Eight corner pieces finish a twisty puzzle, 160,000 a year, each standing beyond three perpendicular cuts 15 mm from the puzzle's centre. A triangular tile lies on it with its underside 35.7 mm out along the diagonal, and has a triangular plug 11.5 mm on a side and 3 mm long; below, each of three neighbours offers a track about the axis square to its cut, of 25.1 mm radius at the cut and narrowing at 3° to a floor 9.4 mm from the centre, and the piece must run in all three and be held by them. Springs press the puzzle's layers together. A player may pull it outward with 90 N, or load the tile sideways with 50 N when a layer jams.

The piece is a head on a stem, with a foot that fills three tracks. It is ABS, pulled along its stem, with two slides closing round it and the gate in the sole.

The foot reaches to 9.6 mm from the centre on each axis, 5.5 mm past the head's flanks. It is turned to 24.9 mm radius with 3° of cone: a steeper one would push the neighbours aside under a pull. Its edges are rounded at 0.5 mm to lead it in.

The stem is narrowest 29 mm out, at about 20 mm². The pull gives 90 / 20 = 4.5 MPa there. The sideways load acts about 7.5 mm further out, at the middle of the tile, and bends it to about 35 MPa, near enough to the yield of ABS to need a test. So the stem stays solid there: the foot's coring stops at 27 mm and the head's hollow at 29.9 mm. The tracks don't hold 90 N by themselves, though: on springs that yield without a stop, I estimate that the neighbours spread and let the corner out, unbroken, at 8 to 10 N. So I ask the spring's designer for coils that close after 2 mm of lift: five of 0.5 mm wire, fitted at 4.5 mm, are solid at 2.5 mm. A layer that tips on its far rim lifts at most twice as far at its corner as in its middle, 4 mm: of the 5.3 mm that each lobe sinks into its neighbour, 1.3 mm then stays in. The lobes lean on their tracks at 35° to the pull, so each bears 90 / (3 × cos 35°) = 37 N, on about 0.8 by 5 mm clear of its rounded edge: 9 MPa, which ABS stands. The 90 N pull must still be proved on a whole puzzle.

The model, in FreeCAD:

```python
"""Corner."""

import math
import FreeCAD as App
import Part
from FreeCAD import Vector

WIDTH = 70  # across opposite oblong faces
LAYER = 15
SLOPE = 27
ROUND = 1
PLAY = 0.2  # between layers; drawn open, though the springs close it where the pieces bear
WALL = 1.2
LEAD_IN = 0.5
ROOT = 0.4
POCKET_DRAFT = 1.5
CAP = 1.5
PLUG = 3
CORNER_ROOM = 11.5
CORNER_DEEP = 5.8
CORNER_SEAT = 22
STEM_ROOM = 8
STEM_DEEP = 4.5
BALL = 32
RIM = LAYER / 2
TRACK, TRACK_FLOOR, TRACK_CONE = 25, 9.5, 3  # ring of feet of an outer layer, widest at their roots
SOLE = 22.5
GAP = PLAY / 2
NECK = LAYER - RIM - PLAY
POCKET = NECK - 2 * WALL
HALF = WIDTH / math.sqrt(2) - LAYER  # from the middle of the puzzle to a square face
AXES = Vector(1, 0, 0), Vector(0, 1, 0), Vector(0, 0, 1)
TO_CORNER = Vector(1, 1, 1).normalize()
CORNER_FACE = (HALF + 2 * LAYER) / math.sqrt(3)  # height along TO_CORNER


def tan(degrees):
    return math.tan(math.radians(degrees))


def to_corner(height):
    """A placement square to the corner's axis, this far from the middle of the puzzle."""
    turn = App.Rotation(Vector(-1, 1, 0), Vector(-1, -1, 2), Vector(1, 1, 1), "ZXY")
    return App.Placement(TO_CORNER * height, turn)


def triangle(side, radius, height):
    """The outline of a rounded triangle, at this height along the corner's axis."""
    reach = side / math.sqrt(3) - 2 * radius  # from the middle to the centre of a rounding
    arcs = []
    for angle in (-30, 90, 210):
        a = math.radians(angle)
        centre = Vector(reach * math.cos(a), reach * math.sin(a), 0)
        arcs.append(Part.makeCircle(radius, centre, Vector(0, 0, 1), angle - 60, angle + 60))
    edges = []
    for arc, following in zip(arcs, arcs[1:] + arcs[:1]):
        start = arc.valueAt(arc.LastParameter)
        end = following.valueAt(following.FirstParameter)
        edges += [arc, Part.makeLine(start, end)]
    wire = Part.Wire(edges)
    wire.Placement = to_corner(height)
    return wire


def track(axis, grow):
    """The ring of feet that an outer layer sinks into the next one."""
    bottom, top = (TRACK + grow + (h - LAYER) * tan(TRACK_CONE) for h in (0, BALL))
    return Part.makeCone(bottom, top, BALL, Vector(0, 0, 0), axis)


def peak():
    """The room between three outer cuts, with its edges rounded."""
    box = Part.makeBox(SLOPE, SLOPE, SLOPE, Vector(LAYER + GAP, LAYER + GAP, LAYER + GAP))
    return box.makeFillet(LEAD_IN, box.Edges)


def hollow(face, side, radius, floor_side, floor_radius, depth):
    """The room under a cap: a straight seat for its plug, then tapering to the floor."""
    seat = PLUG + PLAY
    mouth = triangle(side, radius, face - CAP - seat)
    floor = triangle(floor_side, floor_radius, face - CAP - depth)
    room = Part.makeLoft([mouth, floor], True)
    bottom = min(room.Faces, key=lambda f: f.CenterOfMass.dot(TO_CORNER))
    room = room.makeFillet(ROOT, bottom.Edges)
    return room.fuse(Part.Face(mouth).extrude(TO_CORNER * (CAP + seat)))


FLOOR = POCKET - 2 * PLAY

# stem and three lobes
foot = Part.makeBox(
    LAYER, LAYER, LAYER, Vector(TRACK_FLOOR + GAP, TRACK_FLOOR + GAP, TRACK_FLOOR + GAP)
)
for axis in AXES:
    foot = foot.common(track(axis, -GAP))
foot = foot.makeFillet(LEAD_IN, foot.Edges)
foot = foot.common(Part.makeCylinder(BALL, BALL, TO_CORNER * SOLE, TO_CORNER))

seat = Part.Face(triangle(CORNER_SEAT, ROUND, CORNER_FACE - CAP))
corner = seat.extrude(TO_CORNER * -LAYER).common(peak()).fuse(foot)

# cores the foot
inset = STEM_DEEP * tan(POCKET_DRAFT)
core = Part.makeLoft(
    [
        triangle(STEM_ROOM, LEAD_IN, SOLE),
        triangle(STEM_ROOM - 2 * math.sqrt(3) * inset, LEAD_IN - inset, SOLE + STEM_DEEP),
    ],
    True,
)
corner = corner.cut(core)
corner = corner.cut(hollow(CORNER_FACE, CORNER_ROOM, WALL, FLOOR, ROUND, CORNER_DEEP))

result = corner
Part.show(result)
```
